We need the shelf that carries leg loads into the shell of a positioner's drum. The shell is rolled 5052 aluminium plate, 19.05 mm thick, with a bore of 1,131.9 mm that is not perfectly round.

Leg feet sit on resin pads on top of the shelf at three nodes, 120° apart. From the drum axis, with x across and r outward at each node, M16 screws pass at x ±130, r 455 and 503. They are tightened from below to 60 kN on 30 mm washers. Smaller leg screws must come out through 17 mm openings: six on a 76 mm circle about x ±61, r 495, the first 54.5° inward from x, mirrored.

Underneath, nine upright radial plates reach from r 415 to 555, at each node and 23° either side. They stand on a second welded ring, 40.9 mm below the shelf, which has 34 mm openings under the M16 screws and 17 mm ones under the leg screws. Each leg can push or pull 27 kN. The drum lives outdoors. Quantity: one a year.

The load has to pass into a rolled shell, and a weld does that without machining the shell. I use the shell's own 5052 in the same 19.05 mm plate, so it welds well and adds no second thickness to buy.

The ring is laser-cut to 1,128.9 mm, which leaves a 1.5 mm weld gap all round. A close fit would jam in a shell that is not round. Three nibs, 40 mm wide, stand out at the nodes to within 0.1 mm of the nominal bore. Filed to suit, they centre the ring.

The bore is 820 mm, so the plate runs 5 mm past the inner ends of the radial plates and leaves room for their fillets.

Under a washer, 60 kN on 466 mm² is 129 MPa, which this alloy bears. All holes are drilled after welding, in a jig from below, so weld shrinkage does not move them: the M16 holes through the lower ring's 34 mm openings, the 17 mm ones through both rings in one pass.

CAD program (build123d, mm):

```python
"""Shelf ring."""

import math
from functools import cache
from typing import NamedTuple
from build123d import *

CLEAR = {3: 3.4, 4: 4.5, 5: 5.5, 6: 6.6, 8: 9, 10: 11, 16: 17.5}  # ISO 273 medium
EASY_FIT = 0.1  # a side, between a nib and the shell's nominal bore
DRILL_POINT = 118


class Holes(NamedTuple):
    """Like holes that enter one face, whose normal points out of the metal."""
    face: Plane
    spots: list
    d: float
    depth: float
    through: bool = True
    pitch: float = 0  # tapped
    reamed: bool = False
    counterbore: tuple = ()  # diameter, depth

    @property
    def core(self):
        return round(self.d - (self.pitch or (0.2 if self.d <= 13 else 0.5) * self.reamed) + 0.03, 1)

    @property
    def core_depth(self):
        return self.depth + (0 if self.through else 2 * self.pitch + self.reamed)


def clearance(face, spots, screw, depth, counterbore=()):
    return Holes(face, spots, CLEAR[screw], depth, counterbore=counterbore)


def bottom(z):
    return Plane((0, 0, z), x_dir=(1, 0, 0), z_dir=(0, 0, -1))


def polar(r, angle):
    return r * math.cos(math.radians(angle)), r * math.sin(math.radians(angle))


def circle_of(count, d, start=0):
    return [polar(d / 2, start + 360 * k / count) for k in range(count)]


def both_sides(*spots):
    return [(side * x, y) for x, y in spots for side in (-1, 1)]


def from_below(spots):
    return [(x, -y) for x, y in spots]


def turned_by(spots, angles):
    return [tuple(Vector(x, y).rotate(Axis.Z, a))[:2] for a in angles for x, y in spots]


def at_node(angle, radius, z):
    return Rot(0, 0, angle) * Pos(0, -radius, z)


LOWER_NODES, UPPER_NODES = (0, 120, 240), (60, 180, 300)
FOOT_SPREAD = 61
FOOT_RADIUS = 495
HEAD_SPREAD, HEAD_RADIUS = 68, 536
LEG_RUN = Vector(turned_by([(-HEAD_SPREAD, -HEAD_RADIUS)], UPPER_NODES)[0]) - Vector(FOOT_SPREAD, -FOOT_RADIUS)
FOOT_TURN = math.degrees(math.atan2(LEG_RUN.Y, LEG_RUN.X))  # the way a leg leans, seen from above; the six screws under its foot are turned with it
YOKE_SCREWS = circle_of(6, 76)
DRUM_D = 1170
PLATE_T = 19.05
YOKE_ACCESS_D = 17
WELD_GAP, NIB_W = 1.5, 40  # a side, between the rolled shell and each ring that is welded into it; three nibs, filed to suit the shell, centre the ring
RING_D = DRUM_D - 2 * (PLATE_T + WELD_GAP)
SHELF_BORE = 820
LOWER_BLOCK_BOLTS = both_sides((130, -8), (130, 40))
FOOT_SEATS = both_sides((FOOT_SPREAD, 0))


def yoke_screws(seats, turn):
    return [(x + u, y + v) for x, y in seats for u, v in turned_by(YOKE_SCREWS, [90 + math.copysign(turn, x)])]


def on_floor(spots):
    """Spots given from the point at r 495 on a node's middle line, with y inward, at each of the three nodes; the first node lies toward -y."""
    return turned_by([(x, y - FOOT_RADIUS) for x, y in spots], LOWER_NODES)


FOOT_SCREWS = yoke_screws(FOOT_SEATS, FOOT_TURN)
YOKE_ACCESS = Holes(bottom(0), from_below(on_floor(FOOT_SCREWS)), YOKE_ACCESS_D, PLATE_T)
SHELF_HOLES = [clearance(bottom(0), from_below(on_floor(LOWER_BLOCK_BOLTS)), 16, PLATE_T), YOKE_ACCESS]


def spin(points):
    """Revolves a half section of (radius, z) corners about Z."""
    with BuildSketch(Plane.XZ) as section:
        Polygon(*points, align=None)
    revolve(section.sketch, Axis.Z)


def drill(*patterns):
    for holes in patterns:
        r, core = holes.d / 2, holes.core / 2
        lip, start = (holes.counterbore[0] / 2, -holes.counterbore[1]) if holes.counterbore else (r, 0)
        corners = [(0, 0), (lip, 0), (lip, start), (r, start), (r, -holes.depth)]
        point = core / math.tan(math.radians(DRILL_POINT / 2))
        corners += [(0, -holes.depth)] if holes.through else [(core, -holes.depth), (core, -holes.core_depth), (0, -holes.core_depth - point)]
        with BuildPart() as hole:
            spin(list(dict.fromkeys(corners)))
        with Locations(*[holes.face * Pos(*spot) for spot in holes.spots]):
            add(hole.part, mode=Mode.SUBTRACT)


def welded_ring_outline(bore):
    with BuildSketch() as outline:
        Circle(RING_D / 2)
        with Locations(*[at_node(a, RING_D / 2, 0) for a in LOWER_NODES]):
            Rectangle(NIB_W, NIB_W)
        Circle(RING_D / 2 + WELD_GAP - EASY_FIT, mode=Mode.INTERSECT)
        Circle(bore / 2, mode=Mode.SUBTRACT)
    return outline.sketch


@cache
def make_shelf_ring():
    with BuildPart() as ring:
        extrude(welded_ring_outline(SHELF_BORE), PLATE_T)
        drill(*SHELF_HOLES)
    return ring.part


result = make_shelf_ring()
```
